We need 1,200 small rollers a year, two for each locking air cylinder. One sits at each end of a hardened 5.99 mm cross pin and guides a fork along a straight slot 11.02 mm wide in a hardened steel plate. Travel is 30 mm, greased for life.

Measured along the pin from the fork's face, there is 6.1 mm of room before the retaining clip or head, and the slot's flank begins at 2.5 mm. The worst side load is 670 N, standing still. At the end of travel the roller also stops the fork against the slot's round end, with about 360 N.

A roller in a slot can touch only one flank at a time, so it needs a little play: 11 mm outside leaves 0.02 mm. It is 6 mm long, which leaves 0.1 mm of float on the pin.

After the 0.4 mm edge chamfer, about 3.15 mm of its length bears on the flank. At 670 N that is 213 N/mm, and on a 5.5 mm radius the contact pressure comes to about 1,200 MPa. Soft steel would dent, so I turn it from 100Cr6, harden it to 60 HRC and grind it.

The 8 mm bore takes a bought 6 x 8 x 6 lined bush, which runs on the pin at 670 / (6 x 6) = 19 MPa and needs no room for needles. That leaves a steel ring 1.5 mm thick. The bush's seat is ground as well, so that the roller runs true.

The part in CadQuery (millimetres):

```python
"""Guide roller. About its middle."""

import cadquery as cq

EDGE = 0.3  # broken edges
PIN_CHAMFER = 0.4
EYE_BUSH_D = 8
ROLLER_D = 11
ROLLER_T = 6


result = (
    cq.Workplane("XY")
    .circle(ROLLER_D / 2)
    .extrude(ROLLER_T / 2, both=True)
    .faces("|Z")
    .edges()
    .chamfer(PIN_CHAMFER)
    .cut(cq.Workplane("XY").circle(EYE_BUSH_D / 2).extrude(ROLLER_T, both=True))
    .faces("|Z")
    .edges(cq.selectors.RadiusNthSelector(0))
    .chamfer(EDGE)
)
```
